The rear half of a V-belt idler wheel forms one flank of the groove and half of the bearing's seat. All distances run rearward from the groove's middle plane, where it is joined to the front half over a flat ring between radii 20.8 and 24.3 mm. The weld runs all round with a throat of 4.5 mm or more; its filler builds the groove's root up to 55 mm across and ties the two flanks there. The flank must stand 6.35 mm from that plane at 83 mm diameter and lean 18°, for an AV 13 belt. The bearing, 35 mm outside with 0.6 mm corners, is pushed in from the front and must stop with its rear face at 5.5 mm; its seal, 30.5 mm across, must stay free. A fixed bracket lies at 14.5 mm. The belt loads the wheel with 600 N, turning at 10,000 rpm, which forces each flank sideways with up to 920 N. Expect splash and salt, and a yearly need of 50,000.

Every turn bends the flank outward, so the half is drawn from S355 strip 2.3 mm thick, with a 1.2 mm inside radius at its bends. The flat web gives a land 3.5 mm wide for welding to the front half. From there the metal rises at 45° into the flank.

The edge is rolled into a bead of 6.5 mm, which stiffens it and turns the cut edge inward. The bead ends 12.6 mm from the middle plane, 1.9 mm short of the bracket.

The hub is drawn as a cup, 34.5 mm inside, and bored to 34.99 JS7. After 8 µm of zinc it holds the bearing 0.003 to 0.039 mm tight. The cup's floor stays as a stop: it is faced at 5.5 mm, about 2.1 mm thick, and opened to 31 mm, just clear of the seal. The seat's 0.5 mm corner radius clears the ring's corner.

The part in FreeCAD (millimetres):

```python
"""Rear wheel half."""

from math import cos, radians, sin, tan

import FreeCAD as App
import Part
from FreeCAD import Vector

BEARING_D = 35
BEARING_W = 11
WHEEL_D = 87
WHEEL_T = 2.3
EFFECTIVE_D, GROOVE_W, GROOVE_ANGLE = 83, 12.7, 36
FLANK_DEPTH = 14.2
ROOT_ANGLE = 45  # from the web up to the flank
BEND_R = 1.2  # inside the restruck bends
RIM_R = 3.25
CURL_ANGLE = 200  # rolled on from the rim's widest circle
CUP_D = 34.5
REAR_CUP = 5.3
SEAT_D = BEARING_D - 0.01  # with 8 um of zinc, 0.003 to 0.039 tight on the outer ring, between N7 and P7
LIP_D = 31  # the rear cup's floor stops the outer ring
SHOULDER_R = 0.5  # clears the bearing's corner


def make_dish(depth, curl):
    """A wheel half before it is pierced: hub cup, web, flank and rolled rim. The web lies on z = 0."""
    lean, mid = radians(GROOVE_ANGLE / 2), WHEEL_T / 2

    def flank(r):
        return r, GROOVE_W / 2 + mid / cos(lean) + (r - EFFECTIVE_D / 2) * tan(lean)

    knee = flank(EFFECTIVE_D / 2 - FLANK_DEPTH - mid * sin(lean))
    rim = flank(WHEEL_D / 2 - RIM_R + (RIM_R - mid) * sin(lean))
    web_r = knee[0] - (knee[1] - mid) / tan(radians(ROOT_ANGLE))
    cup_r, cup_z = CUP_D / 2 + mid, depth + mid

    # corners of the sheet's middle line, with the headings before and after
    bends = [
        ((cup_r, cup_z), 0, -90),
        ((cup_r, mid), -90, 0),
        ((web_r, mid), 0, ROOT_ANGLE),
        (knee, ROOT_ANGLE, GROOVE_ANGLE / 2),
    ]

    def side(offset):
        """Start, middle and end of each bend's arc on one side of the sheet."""
        arcs = []
        for (x, z), before, after in bends:
            run = (BEND_R + mid) * tan(radians(abs(after - before) / 2))
            a, b = radians(before), radians(after)
            start = Vector(x - run * cos(a) - offset * sin(a), 0, z - run * sin(a) + offset * cos(a))
            end = Vector(x + run * cos(b) - offset * sin(b), 0, z + run * sin(b) + offset * cos(b))
            chord = end - start
            bulge = Vector(chord.z, 0, -chord.x) * (tan((b - a) / 4) / 2)
            arcs.append((start, (start + end) * 0.5 + bulge, end))
        return arcs

    def rolled(r, angle):
        """A point of the rim's roll, by its angle from the widest circle."""
        return Vector(
            rim[0] - (RIM_R - mid) * sin(lean) + r * cos(radians(angle)),
            0,
            rim[1] + (RIM_R - mid) * cos(lean) + r * sin(radians(angle)),
        )

    roll_start = GROOVE_ANGLE / 2 - 90
    roll_mid = (roll_start + curl) / 2
    inner_r = RIM_R - WHEEL_T

    arcs = side(mid)
    arcs.append([rolled(inner_r, angle) for angle in (roll_start, roll_mid, curl)])
    arcs.append([rolled(RIM_R, angle) for angle in (curl, roll_mid, roll_start)])
    arcs += [(end, middle, start) for start, middle, end in reversed(side(-mid))]

    top, bottom = Vector(0, 0, cup_z + mid), Vector(0, 0, cup_z - mid)
    edges = []
    last = top
    for start, middle, end in arcs:
        edges.append(Part.LineSegment(last, start).toShape())
        edges.append(Part.Arc(start, middle, end).toShape())
        last = end
    edges.append(Part.LineSegment(last, bottom).toShape())
    edges.append(Part.LineSegment(bottom, top).toShape())

    profile = Part.Face(Part.Wire(edges))
    return profile.revolve(Vector(0, 0, 0), Vector(0, 0, 1), 360)


curl = CURL_ANGLE

lip = Part.makeCylinder(LIP_D / 2, WHEEL_D)
seat = Part.makeCylinder(SEAT_D / 2, BEARING_W / 2)
seat = seat.makeFillet(SHOULDER_R, [e for e in seat.Edges if e.BoundBox.ZMin > BEARING_W / 4])

half = make_dish(REAR_CUP, curl).cut(lip).cut(seat)

result = half
Part.show(result)
```
